A flat battery pack weighing 15 N is strapped down on top of a quadcopter and must not creep forwards or sideways under vibration. It rests on two of these parts, one towards the nose and one towards the tail, fixed to a smooth carbon deck. Screw heads 1.65 mm high surround each place and must not touch the pack; between them and two driver holes in the deck, which must stay open, lies a clear area 57 mm across the frame and 23 mm along it. Sun, damp and dust are normal. Plan for 4,000 a year.

The pack needs grip and a little height. EPDM gives the grip and stands sun and damp, and a simple pressing mould forms pad and tread together.

The pad is 55 x 20 mm, which nearly fills the clear area and leaves a margin for placing it by hand. It is 2 mm thick, so the pack sits 0.35 mm above the screw heads. The load is shared by two pads, 2,200 mm² in all, of which the grooves leave (1.3 / 2)² = 42%, or 930 mm², to bear. The pressure there is only 15 / 930 = 0.016 MPa, so the weight alone hardly squashes them.

The top has V grooves in both diagonal directions, 2 mm apart, 0.7 mm wide and 0.3 mm deep. They leave small diamonds whose edges resist sliding both ways, and give dust somewhere to go. The underside is flat, for bonding to the deck.

CAD program (build123d, mm):

```python
"""Battery pad."""

from math import sqrt
from build123d import *

PAD = (55, 20, 2)
TREAD_PITCH, TREAD_W, TREAD_DEPTH = 2, 0.7, 0.3

long, wide, high = PAD
grooves = 2 * int((long + wide) / sqrt(8) / TREAD_PITCH) + 1
with BuildPart() as pad:
    Box(long, wide, high, align=(Align.CENTER, Align.CENTER, Align.MIN))
    for angle in (45, -45):  # diamond tread
        with BuildSketch(Plane.XZ.rotated((0, 0, angle))):
            with Locations((0, high)):
                with GridLocations(TREAD_PITCH, 0, grooves, 1):
                    Polygon((0, -TREAD_DEPTH), (TREAD_W, TREAD_DEPTH), (-TREAD_W, TREAD_DEPTH), align=None)
        extrude(amount=long, both=True, mode=Mode.SUBTRACT)

result = pad.part
```
